- The bone inside a mannequin's fixed left leg: it hangs from the pelvis and holds the hollow leg shell.
- Datum: the figure's centre line and the underside of the pelvis plate; x to the left, z up.
- Top: the pelvis plate has 3.4 mm holes at x = 54, 84 and 118.
- Front: an upright rib, 6 mm thick and up to 36 mm deep, stands at x = 69. Below z = -60 it tapers, to 16 mm at z = -365, and from z = -237 to -269 a notch 7 mm deep parts it from this part. It has M3 threads at z = -24, -95, -170, -280 and -350.
- Back: the shell is held by M4 screws at (96, -129) and (88, -329).
- Room inside the shell: 139 mm wide at z = -81, 64 mm at z = -371.
- Load: a 100 N tug at the ankle, z = -721, from any side.
- 30 a year.

The tug reaches this part through the two shell screws. Between them the moment rises to 100 x 0.592 = 59 N m at the upper one.

Sideways that is no trouble: the part is a flat plate on edge, 61 mm wide there, and sees 16 MPa. Fore and aft, a bare 6 mm plate would see 163 MPa and bend far too much. So it is screwed to the rib at five places. As one solid T the two would see about 28 MPa at the upper shell screw. But the three rib screws below that point would have to pass 2.3 kN along the joint, and an M3 screw in a 3.4 mm hole holds only some 0.4 kN by friction before it slips. Reckoned with no grip at all, plate and rib bend side by side, and the rib sees 56 MPa there and 68 MPa at its notch. Aluminium 6061-T6 yields at 240 MPa. So 6 mm is enough, and thicker plate would only add weight.

It tapers from 76 mm at the pelvis to 32 mm at the knee, as the leg does. The top edge takes three M3 threads, 11 mm deep, for screws from above. The shell's two holes are tapped M4, since no nut could be reached inside the leg.

Laser-cut aluminium, then drilled, gives all of this.

CAD program (FreeCAD, mm):

```python
"""Left leg plate, drawn lying flat: y here is the brief's z, and the front face lies on z = 0, the back on z = -6.
LEFT_LEG_EDGE, LEFT_LEG_SCREWS and PELVIS_Z count heights from the floor."""

import FreeCAD as App
import Part
from FreeCAD import Vector

LEFT_LEG_SCREWS = ((96, 900), (88, 700))
CLEAR = {3: 3.4, 4: 4.5, 5: 5.5, 6: 6.6, 8: 9}
PITCH = {3: 0.5, 4: 0.7, 5: 0.8, 6: 1, 8: 1.25, 12: 1.75}
SHORT_STANDOFF = 60
PLATE = 6
HIP_Z = 1095
PELVIS_Z = HIP_Z - SHORT_STANDOFF - PLATE
LEG_SCREWS = (54, 84, 118)
LEFT_LEG_EDGE = ((48, 1029), (124, 1029), (94, 657), (62, 657))
LEG_RIB_X = 69
LEG_RIB_SCREWS = (-24, -95, -170, -280, -350)


def rod(d, x, y):
    """A drill of diameter d through the plate's thickness."""
    return Part.makeCylinder(d / 2, PLATE, Vector(x, y, -PLATE))


def tapped(d, depth, x):
    """A blind tapped hole down from the top edge, y = 0, with the drill's run-out and point."""
    core, end = (d - PITCH[d]) / 2, depth + 3 * PITCH[d]
    down = Vector(0, -1, 0)
    thread = Part.makeCylinder(d / 2, depth + 1, Vector(x, 1, -PLATE / 2), down)
    run_out = Part.makeCylinder(core, end - depth, Vector(x, -depth, -PLATE / 2), down)
    point = Part.makeCone(core, 0, 0.6 * core, Vector(x, -end, -PLATE / 2), down)
    return thread.multiFuse([run_out, point])


edge = [Vector(x, z - PELVIS_Z, -PLATE) for x, z in LEFT_LEG_EDGE]
holes = [
    # Down through the pelvis plate, into the leg plate's edge
    *(tapped(3, 11, x) for x in LEG_SCREWS),
    *(rod(CLEAR[3], LEG_RIB_X, z) for z in LEG_RIB_SCREWS),
    *(rod(4, x, z - PELVIS_Z) for x, z in LEFT_LEG_SCREWS),
]
corner = 1.5

plate = Part.Face(Part.makePolygon(edge + edge[:1])).extrude(Vector(0, 0, PLATE))
corners = [e for e in plate.Edges if abs(e.BoundBox.ZLength - PLATE) < 0.01]
plate = plate.makeFillet(corner, corners)

result = plate.cut(holes)
Part.show(result)
```
